The front of a robot figure's torso, an ABS shell 3 mm thick, needs a link to the steel column behind it. With the column's axis and a height of 995 mm as datum, the shell's inner face lies 107 to 115 mm ahead over the 36 mm above and below, and a steel plate on the column faces forward 20 mm behind the axis, with holes for M5 screws from behind at 36 mm to either side, 27 mm up and down. The column is 40 mm square, sockets of 12 mm, with cable plugs of 10 mm in them, stand forward from the plate 58 mm to either side, and the link takes pushes of 100 N from guests, from the front or sideways; 200 a year.

This link is bonded to the shell, so ABS is the natural match, and at 200 a year its odd shape is best printed. A pad 96 x 72 mm and 3.8 mm thick follows the chest's inside with 0.2 mm for adhesive, which spreads a push over the thin shell.

Two upright legs, 6 mm thick and 72 mm high, run back on either side of the column. At the plate they thicken to 14 x 16 mm, with 6 mm holes for M5 inserts. These ends stay 9 mm clear of both the column and the sockets.

A sideways push is the hard case. Each leg takes 50 N over about 109 mm, which is 13 MPa at most with a section modulus of 432 mm3. The piece is printed standing as it is fitted, so this bending runs along the layers and does not peel them apart.

The model, in FreeCAD:

```python
"""Chest mount. Bonded inside the chest; its two legs reach back to the plate on the column.
z = 0 is the floor, 995 below the brief's datum; the column's axis is x = y = 0, and the front faces -y."""

import math
import FreeCAD as App
import Part
from FreeCAD import Vector

X, Y, Z = Vector(1, 0, 0), Vector(0, 1, 0), Vector(0, 0, 1)
GLUE = 0.2
COLUMN = 40
BACK_PLATE_Z = 995
CHEST_SCREWS = (72, 54)
ARCH_POINTS = 21
DRAFT = 2
SHELL = 3
TORSO_ROWS = [  # z, half width, depth to the front and to the back, fullness
    (874, 127, 99, 99, 2), (900, 131, 102, 100, 2), (960, 142, 110, 100, 2.3), (1025, 150, 118, 100, 2.6), (1080, 153, 118, 100, 2.7),
    (1140, 160, 106, 95, 2.7), (1180, 157, 89, 83, 2.6), (1202, 145, 73, 71, 2.5), (1212, 122, 63, 62, 2.3), (1216, 84, 58, 58, 2.1),
    (1221, 62, 56, 56, 2), (1230, 55, 55, 55, 2), (1244, 54, 54, 54, 2)]
CHEST_MOUNT, CHEST_LEG = (96, 72), 6


def room(x0, x1, y0, y1, z0, z1):
    return Part.makeBox(x1 - x0, y1 - y0, z1 - z0, Vector(x0, y0, z0))


def flowing(rows, count, span):
    """Rows at even steps, on curves that pass through the given ones and never overshoot; the first span figures of a row are lengths."""
    steps = [math.dist(a[:span], b[:span]) for a, b in zip(rows, rows[1:])]
    rates = [[(v - u) / h for u, v in zip(a, b)] for a, b, h in zip(rows, rows[1:], steps)]
    slopes = [rates[0], *([2 * p * q / (p + q) if p * q > 0 else 0 for p, q in zip(a, b)] for a, b in zip(rates, rates[1:])), rates[-1]]
    out = []
    for i in range(count):
        s, k = i * sum(steps) / (count - 1), 0
        while k < len(steps) - 1 and s > steps[k]:
            s, k = s - steps[k], k + 1
        t, h = s / steps[k], steps[k]
        out.append([(1 + 2 * t) * (1 - t) ** 2 * a + t * (1 - t) ** 2 * h * p + t * t * (3 - 2 * t) * b + t * t * (t - 1) * h * q
                    for a, b, p, q in zip(rows[k], rows[k + 1], slopes[k], slopes[k + 1])])
    return out


def arch(centre, across, out, full=2):
    """Points of half a section, from -across over out to +across. full: 2 is an ellipse, 3 fuller. The sides lean in by the draft."""
    points = []
    for k in range(ARCH_POINTS):
        c, s = -math.cos(k * math.pi / (ARCH_POINTS - 1)), math.sin(k * math.pi / (ARCH_POINTS - 1))
        r = (abs(c) ** full + abs(s) ** full) ** (-1 / full)
        lean = math.tan(math.radians(DRAFT)) * r * s * (1 - r * s) * out.Length / across.Length
        points.append(centre + across * (r * c * (1 - lean)) + out * (r * s))
    return points


def half_body(arches, inset, past):
    """The solid lofted through level arches, its skin moved in by inset and carried on by past beyond the parting plane."""
    pull = (arches[0][ARCH_POINTS // 2] - (arches[0][0] + arches[0][-1]) * 0.5).normalize()
    last, wires = len(arches) - 1, []
    hand = math.copysign(1, (arches[1][0] - arches[0][0]).cross(arches[0][-1] - arches[0][0]).dot(pull))
    for i, row in enumerate(arches):
        points = []
        for k, point in enumerate(row):
            along = arches[min(i + 1, last)][k] - arches[max(i - 1, 0)][k]
            around = row[k + 1] - row[k - 1] if 0 < k < ARCH_POINTS - 1 else pull * (1 if k == 0 else -1)
            move = along.cross(around).normalize() * (-hand * inset)
            if i in (0, last):
                move.z = 0
            points.append(point + move)
        flare = (row[-1] - row[0]).normalize() * (past * math.tan(math.radians(DRAFT)))
        feet = [points[-1], points[-1] - pull * past + flare, points[0] - pull * past - flare, points[0]]
        skin = Part.BSplineCurve()
        skin.interpolate(Points=points, Parameters=[float(k) for k in range(ARCH_POINTS)])
        wires.append(Part.Wire([skin.toShape(), *(Part.LineSegment(p, q).toShape() for p, q in zip(feet, feet[1:]))]))
    return Part.makeLoft(wires, True, False, False, 8)


PAST = 12  # how far the torso's body runs on beyond its parting plane, y = 0


def torso_body(inset):
    """The front half of the torso."""
    rows = flowing(TORSO_ROWS, 44, 2)
    return half_body([arch(Z * z, X * a, Y * -front, n) for z, a, front, back, n in rows], inset, PAST + inset)


wide, high = CHEST_MOUNT
bottom, top = BACK_PLATE_Z - high / 2, BACK_PLATE_Z + high / 2
screw_x, screw_z = CHEST_SCREWS[0] / 2, CHEST_SCREWS[1] / 2

mount = room(-wide / 2, wide / 2, -200, -50, bottom, top).cut(torso_body(SHELL + 4))

legs = []
for x in (screw_x, -screw_x):
    legs.append(room(x - CHEST_LEG / 2, x + CHEST_LEG / 2, COLUMN / 2 - 200, COLUMN / 2, bottom, top))
    foot = room(x - 7, x + 7, COLUMN / 2 - 16, COLUMN / 2, bottom, top)
    legs.append(foot.makeFillet(3, [e for e in foot.Edges if abs(e.Length - high) < 1e-6]))
mount = mount.multiFuse(legs).removeSplitter()

mount = mount.common(torso_body(SHELL + GLUE).fuse(room(-60, 60, -40, 40, 900, 1100)))

for x in (screw_x, -screw_x):
    for z in (BACK_PLATE_Z + screw_z, BACK_PLATE_Z - screw_z):
        mount = mount.cut(Part.makeCylinder(6 / 2, 12, Vector(x, COLUMN / 2, z), Vector(0, -1, 0)))

result = mount.removeSplitter()
Part.show(result)
```
